The open gear chamber of a robot vacuum's side brush needs a cover that also carries the motor and steadies the shafts. Taking the brush's axis and the chamber's rim as datum, the chamber is 32.8 mm wide inside and 35.2 mm outside, round in front and running back to 44 mm, with bosses for 2.2 mm thread-forming screws level with the rim 21 mm in front and at 51.5 mm behind, 10 mm either side; the brush's spindle comes up through the cover as a 4.4 mm journal with 3 N of side load, and a washer over it runs 2.2 mm above the rim. A 2 mm idler pin ends level with the rim 18 mm behind, its gear reaching to 3.4 mm below the rim, and the 32 mm motor stands 36 mm behind on a 6.2 mm boss and two M2.5 threads 22 mm apart, with 12 mN m at stall; 200,000 a year.

One ABS moulding sets the motor, the idler pin and the spindle at their 18 mm spacing, so one tool fixes the spacing at this end.

The plate is 1.8 mm thick, which leaves 0.4 mm under the spindle's washer. It follows the chamber's outside and widens into ears over the three screw bosses. A lap, 1.1 mm thick and 1.5 mm deep, drops inside the rim; it has about 0.2 mm of play each side, and keeps hair and dust out of the gears. The idler pin, with 0.01 mm of play in its 2.02 mm hole, sets the cover's place, and the screws keep it from turning.

Two bosses reach 3 mm below the rim. The larger lengthens the spindle's bore to 4.8 mm, far more bearing than the plate alone would give. The smaller holds the top of the idler pin in a blind hole and stops the gear from rising, with 0.4 mm to spare. The motor's boss drops into a 6.3 mm hole, which centres it. The rear screws sit just outside the motor's can, so a screwdriver reaches them with the motor fitted.

The model, in CadQuery:

```python
"""Brush gear cover. The brush's axis is at x = y = 0, the motor lies toward +y, and the chamber's rim is at z = 39."""

import cadquery as cq

SIDES = (-1, 1)
DRAFT = 1
SMALL_CLEAR = 2.4
SKIN = 1.8
RIB = 1.6
MOTOR_BOSS = 6.2
MOTOR_THREAD = 2.5
PINION_TEETH = 12
FINE_MODULE = 0.5
GEAR_PIN = 2
BRUSH_TEETH = 60
GEAR_Z = 28.2
GEAR_W = 4
BRUSH_MESH = FINE_MODULE * (PINION_TEETH + BRUSH_TEETH) / 2
JOURNAL_D = 4.5
CHAMBER_R, CHAMBER_END_Y, CHAMBER_TOP = 16.2, 44, 39  # the gear chamber, from the brush's axis
CHAMBER_SCREWS = [(0, -21), (-10, 51.5), (10, 51.5)]
BRUSH_MOTOR_HOLES = 22


def pilot(y, d, top, bottom):
    """A cored hole with a lead-in, opening downward at top."""
    r = d / 2
    return (
        cq.Workplane("XZ")
        .polyline([(0, top), (r + 0.35, top), (r, top + 0.35), (r, bottom), (0, bottom)])
        .close()
        .revolve(360, (0, 0, 0), (0, 1, 0))
        .translate((0, y, 0))
    )


def chamber(height, more=0):
    """The outline of a brush's gear chamber, extruded from the rim."""
    r, end = CHAMBER_R + more, CHAMBER_END_Y + more
    return (
        cq.Workplane("XY", origin=(0, 0, CHAMBER_TOP))
        .moveTo(-r, 0)
        .threePointArc((0, -r), (r, 0))
        .lineTo(r, end)
        .lineTo(-r, end)
        .close()
        .extrude(height)
        .edges("|Z and >Y")
        .fillet(6 + more)
    )


motor_y, low = 2 * BRUSH_MESH, GEAR_Z + GEAR_W + 3.8
rim = cq.Workplane("XY", origin=(0, 0, CHAMBER_TOP))

# ears
screw_y = CHAMBER_SCREWS[0][1]
ear_end = CHAMBER_SCREWS[1][1] + 3.2
front_ear = rim.center(0, screw_y).circle(3.2).extrude(SKIN)
front_web = rim.center(0, screw_y / 2).rect(6.4, -screw_y).extrude(SKIN)
motor_ear = (
    rim.center(0, (motor_y + ear_end) / 2)
    .rect(26.4, ear_end - motor_y)
    .extrude(SKIN)
    .edges("|Z")
    .fillet(3)
)
cover = chamber(SKIN, RIB - 0.2).union(front_ear).union(front_web).union(motor_ear)

lap = chamber(-1.5).cut(chamber(-1.5, -1.1))
cover = cover.union(lap)

for y, d in ((0, 7.8), (BRUSH_MESH, 5)):
    cover = cover.union(rim.center(0, y).circle(d / 2).extrude(low - CHAMBER_TOP, taper=DRAFT))

cover = cover.cut(pilot(0, JOURNAL_D + 0.05, low, CHAMBER_TOP + SKIN))
cover = cover.cut(pilot(BRUSH_MESH, GEAR_PIN + 0.02, low, CHAMBER_TOP + 0.3))

cover = (
    cover.copyWorkplane(cq.Workplane("XY", origin=(0, 0, CHAMBER_TOP + SKIN)))
    .pushPoints([(0, motor_y)])
    .hole(MOTOR_BOSS + 0.1)
    .pushPoints([(s * BRUSH_MOTOR_HOLES / 2, motor_y) for s in SIDES])
    .hole(MOTOR_THREAD + 0.2)
    .pushPoints(CHAMBER_SCREWS)
    .hole(SMALL_CLEAR)
)

result = cover
```
